Condensed water gathers at the foot of a lamp's burner post, and a removable stopper there must let it out and otherwise hold damp acetylene at 0.1 bar. From the post's lower face, flat to 8.7 mm diameter, an M4 x 0.5 thread goes up 3.75 mm, and a rubber washer 4 x 8 x 1 mm lies on the face, squeezed to 0.85 mm. The rider uses a small spanner from below or the side, the nearest obstacle is 13.5 mm from the thread's axis, the post runs hot, and 50,000 are needed a year.

At 50,000 a year cold heading beats turning, because turning it from hexagon bar cuts away over a third of the metal. The blank is C272 wire of 6.5 mm: the head is upset, the shank drawn down, the hexagon trimmed and the thread rolled on a 3.68 mm shank.

The hexagon is 7 mm across flats and 4 mm high, enough for a spanner. Between it and the washer I leave 1.5 mm of the wire's own round section. It presses the rubber evenly, where corners would drag on it.

The shank is 4.6 mm long. With the washer at 0.85 mm it fills the post's 3.75 mm of thread and ends level with it, so it does not stand up into the sump.

C260, the usual brass for cold heading, has 70% copper, which is high for damp acetylene: a common limit is 65%, as copper can form an explosive acetylide. Plating would wear off the thread as the plug is undone and done up, so I make the plug of C272, which has 62 to 65% copper and also heads cold.

The part in OpenSCAD (millimetres):

```openscad
// Drain plug, of brass C272 (at most 65% copper, for damp acetylene). z runs up the thread's axis
// from the face that presses the washer, 0.85 mm below the post's lower face.

$fn = 96;
eps = 0.01;

DRAIN_D = 4;
GAS_PITCH = 0.5;
DRAIN_AF = 7;
DRAIN_HEAD = 4;
DRAIN_CHAMFER = 0.6;
DRAIN_NECK_D = 6.5;
DRAIN_NECK = 1.5;
DRAIN_SHANK = 4.6;
DRAIN_ROOT = (DRAIN_D - 0.65 * GAS_PITCH) / 2;  // the shank that the thread is rolled on

DRAIN_FOOT = -DRAIN_NECK - DRAIN_HEAD;
DRAIN_CORNER = DRAIN_AF / sqrt(3) + 0.05;
DRAIN_BLANK = [
    [DRAIN_NECK_D / 2, DRAIN_FOOT],
    [DRAIN_CORNER, DRAIN_FOOT + DRAIN_CHAMFER],
    [DRAIN_CORNER, -DRAIN_NECK - DRAIN_CHAMFER],
    [DRAIN_NECK_D / 2, -DRAIN_NECK],
    [DRAIN_NECK_D / 2, 0],
    [DRAIN_ROOT, 0]
];

// hexagon with its corners on the x axis
hex_r = DRAIN_AF / sqrt(3);
module hexagon() {
    cylinder(r = hex_r, h = 2 * (eps - DRAIN_FOOT), center = true, $fn = 6);
}

module plug() {
    intersection() {
        rotate_extrude()
            polygon(concat(
                [[0, DRAIN_FOOT]],
                DRAIN_BLANK,
                [[DRAIN_D / 2, GAS_PITCH], [DRAIN_D / 2, DRAIN_SHANK], [0, DRAIN_SHANK]]
            ));
        hexagon();
    }
}

plug();
```
